A target for a 4 mm home pin on a robot arm's swing axis. The fitter pushes the pin down through a slot in the turning plate and into this part, which stands on the fixed base.
- Below: an aluminium plate, 5 mm thick, with a reamed 7 mm hole right through. The part must stay in it for good.
- Above: the turning plate's underside, 14 mm over the aluminium plate. The pin should be guided close to it.
- Beside: a moving stop dog, whose nearest face passes 5.2 mm from this part's axis.
- No load but the pin, pushed in by hand, perhaps after years of dust and damp.
- Yearly need: 300.

The dog limits the radius to 5.2 mm, so the body is 9 mm across and clears it by 0.7 mm. It stands 11.5 mm high, which brings the pin's guide within 2.5 mm of the moving plate.

The shank is ground 0.03 mm over the 7 mm hole and is 4.5 mm long. It presses in and stays below the plate's far side. Its shoulder sets the height.

The 4 mm bore is reamed right through, so dirt can be pushed out once the plate is off the base. The press fit closes the bore inside the shank by 0.006 to 0.009 mm, enough to pinch a close pin, so the 4 mm reamer goes through once more after the post is pressed in. Stainless 303 turns freely, and the bore does not need a plating that would change its size. The upper edge is chamfered 0.5 mm. A neck of 6 mm runs from 1.5 to 4.5 mm above the shoulder.

The part in CadQuery (millimetres):

```python
"""Index post."""

import cadquery as cq

EDGE = 0.5
PIN_LEAD = 0.3
HOMING = 4
POST_D, POST_H, POST_SHANK, POST_SHANK_L, POST_NECK_D, POST_NECK = 9, 11.5, 7, 4.5, 6, (1.5, 4.5)
POST_PRESS = 0.03  # on the ground shank


def index_post_outside():
    shank = (POST_SHANK + POST_PRESS) / 2
    return [
        (shank - PIN_LEAD, -POST_SHANK_L),
        (shank, PIN_LEAD - POST_SHANK_L),
        (shank, 0),
        (POST_D / 2, 0),
        (POST_D / 2, POST_H - EDGE),
        (POST_D / 2 - EDGE, POST_H),
    ]


neck = (
    cq.Workplane("XY", origin=(0, 0, POST_NECK[0]))
    .circle((POST_D + 1) / 2)
    .circle(POST_NECK_D / 2)
    .extrude(POST_NECK[1] - POST_NECK[0])
)

post = (
    cq.Workplane("XZ")
    .polyline([*index_post_outside(), (0, POST_H), (0, -POST_SHANK_L)])
    .close()
    .revolve(360, (0, 0, 0), (0, 1, 0))
    .cut(neck)
    .faces(">Z")
    .workplane(origin=(0, 0, POST_H))
    .hole(HOMING)
    .faces(">Z")
    .edges(cq.selectors.RadiusNthSelector(0))
    .chamfer(PIN_LEAD)
)

result = post
```
